Behind each mains outlet of a desk socket, this part holds the live, neutral and earth contacts apart at 250 V; two go in each product, 60,000 a year, in V-0 insulation. From the centre of a 38 x 35 mm window in the front of a 1.5 mm steel panel, the face part's 37.6 x 34.6 mm spigot reaches back to z −3.5 mm and its screw bosses, 6.2 mm in diameter at x 1.5, y ±11.5, end at z −11, where 2.9 mm screws come in from behind. The contacts stand on a floor at z −27, with tabs 6.3 x 0.8 mm going out backward at x −11, y ±16.6 and at x 18.2, y 0; a mains cord's clip must also be held by a 3.5 mm screw at z −44.8 mm, x −9, y 0, so that the cord cannot work the terminals.

The part is a deep cup moulded in V-0 polycarbonate, with walls and floor of 1.8 mm and 0.6° of draft. Its rim bears on the panel's back and takes in the spigot, so there is no straight path from a contact to the steel's edge.

Barriers 1.6 mm thick stand round each pole and rise to z −3.7, just short of the spigot's level. A low chock between the contacts keeps them in place.

Two bosses rise from the floor to z −11, where they meet the face's bosses. Their 3.4 mm holes let the screws pass and clamp the panel between the two mouldings.

Slots in the floor fit the tabs and their bends with 0.2 mm of total play. Behind the floor, a pillar 7.6 mm in diameter and 16 mm long carries the cord clip clear of the terminals.

The model, in OpenSCAD:

```openscad
// Outlet back.

$fn = 96;

PLASTIC_DRAFT = 0.6;
M3_CLEAR = 3.4;
PLAY = 0.2;
CARRIER_T = 1.5;
WINDOW_W = 38;
WINDOW_H = 35;
WINDOW_R = 4.5;
SPIGOT_H = 3.5;
POLE_X = -11;
CUP_WALL = 1.8;
CUP_FLOOR = -27;
CUP_UNDER = -28.8;
BARRIER_T = 1.6;
BARRIER_X = -3.6;
BARRIER_Y = 2;
BARRIER_DRAFT = 0.5;
CHOCK_X = -8.1;
CHOCK_L = 7.7;
CHOCK_H = 3;
BOSS_ATS = [[1.5, -11.5], [1.5, 11.5]];
BOSS_D = 6;
BOSS_H = 11;
PILLAR_X = -9;  // the pillar holds the cord's clip behind the terminals
PILLAR_D = 7.6;
PILLAR_PILOT = 2.8;
PILLAR_H = 16;
LEAF_T = 0.8;
LEAF_R = 1.6;
TAB_WIDE = 6.3;
POLE_TO = 14.55;
EARTH_TO = 16.2;

eps = 0.01;

// how far a drafted face leans over a height
function lean(h, draft = PLASTIC_DRAFT) = h * tan(draft);

// a block with round corners about xs and ys, their radius r1 below and r2 above
module round_block(xs, ys, h, r1, r2) {
    hull()
        for (x = xs, y = ys)
            translate([x, y, 0])
                cylinder(h = h, r1 = r1, r2 = r2);
}

// a block with sharp corners that narrows upwards
module drafted_block(size, h, draft = PLASTIC_DRAFT) {
    d = 2 * lean(h, draft);
    linear_extrude(height = h, scale = [1 - d / size[0], 1 - d / size[1]])
        square(size, center = true);
}

corner_x = WINDOW_W / 2 - WINDOW_R;
corner_y = WINDOW_H / 2 - WINDOW_R;

module cup() {
    outline_r = WINDOW_R + CUP_WALL;
    outline_h = -CARRIER_T - CUP_UNDER;
    window_h = -CARRIER_T - CUP_FLOOR;
    difference() {
        translate([0, 0, CUP_UNDER])
            round_block([-corner_x, corner_x], [-corner_y, corner_y],
                        outline_h, outline_r - lean(outline_h), outline_r);
        translate([0, 0, CUP_FLOOR])
            round_block([-corner_x, corner_x], [-corner_y, corner_y],
                        window_h + eps, WINDOW_R - lean(window_h), WINDOW_R + lean(eps));
    }
}

// a barrier round each pole
barrier_end_x = -(WINDOW_W + CUP_WALL) / 2;
barrier_end_y = (WINDOW_H + CUP_WALL) / 2;

module barrier() {
    h = -CUP_FLOOR - SPIGOT_H - 0.2;
    difference() {
        translate([(BARRIER_X + barrier_end_x) / 2, (BARRIER_Y + barrier_end_y) / 2, CUP_FLOOR - eps])
            drafted_block([BARRIER_X - barrier_end_x, barrier_end_y - BARRIER_Y],
                          h + eps, BARRIER_DRAFT);
        translate([0, 0, CUP_FLOOR - 2 * eps])
            round_block([barrier_end_x - 1, BARRIER_X - BARRIER_T],
                        [BARRIER_Y + BARRIER_T, barrier_end_y + 1],
                        h + 3 * eps, 0, lean(h + 3 * eps, BARRIER_DRAFT));
    }
}

// a chock keeps the three contacts in their places
module chock() {
    translate([CHOCK_X - BARRIER_T / 2, 0, CUP_FLOOR - eps])
        drafted_block([BARRIER_T, CHOCK_L], CHOCK_H + eps);
}

module bosses() {
    h = -CUP_FLOOR - BOSS_H;
    r = BOSS_D / 2 + 0.2;
    for (at = BOSS_ATS)
        translate([at[0], at[1], CUP_FLOOR - eps])
            cylinder(h = h + eps, r1 = r, r2 = r - lean(h));
}

module boss_holes() {
    h = -BOSS_H - CUP_UNDER;
    r = M3_CLEAR / 2;
    for (at = BOSS_ATS)
        translate([at[0], at[1], CUP_UNDER - eps])
            cylinder(h = h + 2 * eps, r1 = r - lean(h + eps), r2 = r + lean(eps));
}

// the pilot widens towards the pillar's tip
module pillar() {
    pilot_r = PILLAR_PILOT / 2 - 0.12;
    translate([PILLAR_X, 0, CUP_UNDER - PILLAR_H])
        difference() {
            cylinder(h = PILLAR_H + eps, r1 = PILLAR_D / 2 - lean(PILLAR_H), r2 = PILLAR_D / 2);
            translate([0, 0, -eps])
                cylinder(h = PILLAR_H + 3 * eps, r1 = pilot_r + lean(PILLAR_H), r2 = pilot_r);
        }
}

// slots for the tabs
reach = LEAF_R + LEAF_T;

module slots() {
    h = CUP_FLOOR - CUP_UNDER + 2 * eps;
    z = (CUP_FLOOR + CUP_UNDER) / 2;
    for (side = [-1, 1])
        translate([POLE_X, side * (POLE_TO + reach / 2), z])
            cube([TAB_WIDE + PLAY, reach + PLAY, h], center = true);
    translate([EARTH_TO + reach / 2, 0, z])
        cube([reach + PLAY, TAB_WIDE + PLAY, h], center = true);
}

difference() {
    union() {
        cup();
        barrier();
        mirror([0, 1, 0]) barrier();
        chock();
        bosses();
        pillar();
    }
    boss_holes();
    slots();
}
```
